Two parallel beams, 580 mm apart, form the travelling bridge of a winding machine. A loaded stand rolls along them.

Requirements for one beam, measured from its left end:
- It carries a guide rail 2,000 mm long on its top, over the rail's full length.
- It rests on four posts, 76.2 mm square, centred at 75, 620, 1,305 and 1,955 mm.
- Two guide blocks, 680 mm apart, each press down with up to 3.2 kN anywhere on the rail. This includes a factor of two for acceleration.
- Sag between posts: 0.2 mm at most.
- Cross ties and brackets join its sides for good.
- Dry hall; 40 beams a year.

The longest span is 685 mm, and with blocks 680 mm apart it holds practically one block at a time. I choose square tube of 76.2 mm with 4 mm wall in S235. It matches the posts below, and its flat sides take ties and brackets without any preparation.

Taken as simply supported, it sags 3,200 x 685³ / (48 x 206,000 x 1.0e6) = 0.10 mm, half of what is allowed. The bending stress is about 21 MPa, so stiffness rules and not strength.

The beam is sawn square at 2,000 mm, the rail's own length. I drill nothing in it: the 4 mm wall is too thin for the rail's screws, so the rail gets a thicker bar of its own on top. Everything else is welded on.

CAD program (build123d, mm):

```python
"""Bridge beam."""

from collections import namedtuple
from build123d import *

Section = namedtuple("Section", "w h wall")
TUBE = 76.2  # 3 inch square tube
FRAME = Section(TUBE, TUBE, 4)
BRIDGE_X = (-955, 1045)


def corner_radius(section):
    return 1.5 * section.wall


def tube(section, length, start=0, end=0):
    """Hollow section along z from 0; start and end are mitres across its width."""
    with BuildSketch(Plane.XY.offset(-section.w * bool(start))) as ring:
        RectangleRounded(section.w, section.h, corner_radius(section))
        RectangleRounded(section.w - 2 * section.wall, section.h - 2 * section.wall, corner_radius(section) - section.wall, mode=Mode.SUBTRACT)
    extrude(ring.sketch, length + section.w * (bool(start) + bool(end)))
    for mitre, z, keep in ((start, 0, Keep.TOP), (end, length, Keep.BOTTOM)):
        if mitre:
            split(bisect_by=Plane(Pos(0, 0, z) * Rot(Y=-mitre)), keep=keep)


with BuildPart() as p:
    tube(FRAME, BRIDGE_X[1] - BRIDGE_X[0])

result = p.part
```
